The pedestal under the slewing ring of a truck-mounted inspection arm needs a cross piece near its front and another near its back. Each stands upright between two side plates, whose inner faces are 630 mm apart and which rise 145 mm from the tops of the frame rails to the underside of the ring's seat; it is centred 340 mm from the ring's axis and has nothing under it between the rails. The arm's overturning moment along the truck reaches 85 kN m, the place is open to road salt, and 20 pieces are needed a year.

The seat's edge must not sag between the side plates, so this piece works as a short, deep beam. With the two webs 680 mm apart, 85 kN m puts 125 kN on one of them. Spread over the 630 mm span, that bends it with 125 x 0.63 / 8 = 9.8 kN m.

I fill the whole 145 mm of height, since depth counts squared, and make the web 20 mm thick: 140 MPa in S355. A 10 mm plate would reach 280 MPa, too close to yield for a piece that carries people.

It is a plain rectangle, laser-cut from plate and welded to both side plates and the seat. Nothing passes through it, so it has no holes.

CAD program (FreeCAD, mm):

```python
"""Pedestal web, drawn lying flat: x runs across the truck, y up from the tops of the rails, z through the plate."""

import FreeCAD as App
import Part
from FreeCAD import Vector

RAIL_Y = 325
PEDESTAL_H = 145
PLATE_T = 20


def make_pedestal_web():
    width = 2 * RAIL_Y - PLATE_T
    return Part.makeBox(width, PEDESTAL_H, PLATE_T, Vector(-width / 2, 0, 0))


result = make_pedestal_web()
Part.show(result)
```
